- Rear side plate of a unit that peels cover film from component tapes. The unit hangs outside a machine's deck and weighs about 5 kg, half of it on this plate.
- Datum: the wheel shaft's axis; x toward the machine, z up.
- Wheel shaft: flanged bearing, 22 outside diameter, at (0, 0).
- Cross members with M5 end screws: (16, -70), (44, -55.5), (-38.4, 28.1). Pivot rod, 3 mm end: (-35.3, 38.1).
- Gear motor: 37 diameter, axis (-13, -58), boss 12, four M3 on a 31 circle. It turns the wheel shaft through a closed toothed belt, HTD 243-3M, on pulleys of 18 and 60 teeth.
- Deck: top at z = -86, edge at x = 59.
- A moving belt, 9 wide, crosses over the deck at x = 72, its underside at z = -57.
- A cable chain's bend, 53.5 in radius, comes as near as centre (89.5, 39.5).
- 200 a year.

The plate has to hold several axes at fixed distances and reach a deck that lies under a running belt. I laser-cut it from 3 mm stainless 304 and bend one foot. The seats of bearing and pivot rod are reamed, and the foot's holes are drilled after bending.

A neck leads to the foot. Its top lies at z = -63, about 6 mm below the belt, and beside the bend's relief it is 15 mm high. The plate's share of 25 N hangs some 70 mm outside the deck's edge, which makes 1.8 N·m. The neck's section modulus there is 3 × 15² / 6 = 112 mm³, so the stress stays near 16 MPa. The foot's two M4 screws stand one on each side of the belt, where a driver can reach them.

The upper corner toward the machine is cut back and rounded to 30 mm, so the cable chain passes about 7 mm away.

The motor's boss and its four screws sit in slots, 1 mm longer in the direction away from the wheel shaft, because round holes couldn't tension the belt. At the slots' inner end the axes stand 59.44 mm apart, where the pulleys take up 242.7 mm of the belt's 243, and the boss's 0.15 mm of play in a round hole would only just remove that slack. The belt lies without slack at 59.59 mm and the slots reach to 60.44 mm, which leaves 0.85 mm to tension it. With the belt on, the motor is pushed outward and then screwed tight.

The part in CadQuery (millimetres):

```python
"""Peeler rear plate."""

import math
import cadquery as cq

CLEARANCE = {3: 3.4, 4: 4.5, 5: 5.5}
BEARING_PRESS = 0.01
DECK_Z = 175
PEELER_Z = 261
PEELER_T = 3
WHEEL_D = 38
PINCH_D = 16
LEVER_TILT = 17.5
LEVER_ARM = 37
BAR_SCREW_Z = -10.5
PINCH_Z = (WHEEL_D + PINCH_D) / 2
TILT = math.radians(LEVER_TILT)
PIVOT_X, PIVOT_Z = -LEVER_ARM * math.cos(TILT), PINCH_Z + LEVER_ARM * math.sin(TILT)
TAPE_ROD = (16, -70)
FILM_ROD = (44, -55.5)
PEELER_MOTOR = (-13, -58)
PEELER_MOTOR_PCD = 31
BELT_TAKE_UP = 1  # the motor slides so far outward to tension its belt
PEELER_FOOT_X, PEELER_FOOT_L, PEELER_FOOT_SCREWS = (59, 91), 17, [(65, 10.5), (82.5, 10.5)]  # a screw on each side of the Y belt

BAR_SCREW = (PIVOT_X + BAR_SCREW_Z * math.sin(TILT), PIVOT_Z + BAR_SCREW_Z * math.cos(TILT))
GEAR_MOTOR_HOLES = [(PEELER_MOTOR_PCD / 2 * math.cos(k * math.pi / 2), PEELER_MOTOR_PCD / 2 * math.sin(k * math.pi / 2)) for k in range(4)]

floor = DECK_Z - PEELER_Z
x0, x1 = PEELER_FOOT_X

# corners (x, z) or (x, z, radius)
corners = [
    (-36, -83, 6), (-50, 23, 10), (-50, 52, 6), (-20, 52, 20), (31, 22, 30), (55, -38, 10),  # the X chain's loop passes 7 from its shoulder
    (x0 - 1, floor + 23), (x1, floor + 23, 2), (x1, floor + 8), (x0 - 3, floor + 8), (x0 - 3, floor + 3),
]
plate = cq.Workplane("XZ").polyline([c[:2] for c in corners]).close().extrude(-PEELER_T)
for x, z, radius in (c for c in corners if len(c) > 2):
    plate = plate.edges(cq.selectors.NearestToPointSelector((x, PEELER_T / 2, z))).fillet(radius)

# bent foot; the inside radius is the sheet's thickness
foot = (
    cq.Workplane("YZ", origin=(x0, 0, 0))
    .moveTo(0, floor + 10)
    .lineTo(0, floor + 2 * PEELER_T)
    .tangentArcPoint((2 * PEELER_T, floor), relative=False)
    .lineTo(PEELER_FOOT_L, floor)
    .lineTo(PEELER_FOOT_L, floor + PEELER_T)
    .lineTo(2 * PEELER_T, floor + PEELER_T)
    .tangentArcPoint((PEELER_T, floor + 2 * PEELER_T), relative=False)
    .lineTo(PEELER_T, floor + 10)
    .close()
    .extrude(x1 - x0)
)
foot_screws = (
    cq.Workplane("XY", origin=(0, 0, floor))
    .pushPoints(PEELER_FOOT_SCREWS)
    .circle(CLEARANCE[4] / 2)
    .extrude(PEELER_T)
)
part = plate.union(foot).cut(foot_screws)

for d, points in ((22 - BEARING_PRESS, [(0, 0)]), (CLEARANCE[5], [TAPE_ROD, FILM_ROD, BAR_SCREW]), (3.1, [(PIVOT_X, PIVOT_Z)])):
    part = part.cut(cq.Workplane("XZ").pushPoints(points).circle(d / 2).extrude(-PEELER_T))

x, z = PEELER_MOTOR
u, w = (v * BELT_TAKE_UP / math.hypot(x, z) for v in PEELER_MOTOR)  # away from the wheel shaft
for d, points in ((12.3, [(0, 0)]), (CLEARANCE[3], GEAR_MOTOR_HOLES)):
    slots = (
        cq.Workplane("XZ")
        .pushPoints([(x + a + u / 2, z + b + w / 2) for a, b in points])
        .slot2D(BELT_TAKE_UP + d, d, math.degrees(math.atan2(w, u)))
        .extrude(-PEELER_T)
    )
    part = part.cut(slots)

result = part
```
